The front rope sheave of a pane hoist turns on one 6203 bearing, 17 mm bore and 12 mm wide, and this axle holds it midway between two 4 mm beam walls. The walls have 17.3 mm holes; bearing and spacers fill 50.6 mm between them, and the axle's fixing must draw the painted walls shut on that stack. A stalled winch puts up to 8.7 kN on the bearing, the axle must come out again after years in the rain, and 150 are needed a year.

Each wall takes half of 8.7 kN, and the load sits about 24 mm in from the wall's middle. That gives 4.35 kN × 24.3 mm = 106 N m, or 219 MPa in a 17 mm pin. C45 bar stands that without heat treatment, and turning makes the whole part.

Closed up, walls and stack measure 58.6 mm. The pin is 58.1 mm long under its head, so a screw and washer in the M8 end pull on the wall and not on the pin's end. The other wall is gripped by a head 26 mm across and 4 mm thick.

The pin is turned to 16.99 mm, a sliding fit in the bearing. Should it rust in, an M6 thread in the head takes a puller. Both ends are chamfered 1 mm. A blackened surface keeps the fit, where a thick coat would not.

The model, in OpenSCAD:

```openscad
// Sheave axle.

$fn = 96;

FORK_PLAY = 0.4;  // taken off a sleeve or stack that slides into a painted fork; its screw draws the fork shut
BEAM_T = 4;
BEAM_IN = 25.5;
BEAM_OUT = BEAM_IN + BEAM_T;
SHEAVE_AXLE_L = 2 * BEAM_OUT - FORK_PLAY - 0.5;
BEARING = [17, 40, 12, 24.4];  // 6203
AXLE_HEAD_D = 26;
AXLE_HEAD_T = 4;

length = SHEAVE_AXLE_L;
chamfer = 1;
eps = 0.01;

module pin() {
    head_r = AXLE_HEAD_D / 2;
    pin_r = BEARING[0] / 2 - 0.005;

    rotate_extrude()
        polygon([
            [0, -AXLE_HEAD_T],
            [head_r - chamfer, -AXLE_HEAD_T],
            [head_r, -AXLE_HEAD_T + chamfer],
            [head_r, 0],
            [pin_r, 0],
            [pin_r, length - chamfer],
            [pin_r - chamfer, length],
            [0, length]
        ]);
}

difference() {
    pin();
    translate([0, 0, length - 18])
        cylinder(r = 4, h = 18 + eps);
    translate([0, 0, -AXLE_HEAD_T - eps])  // takes a puller
        cylinder(r = 3, h = 10 + eps);
}
```
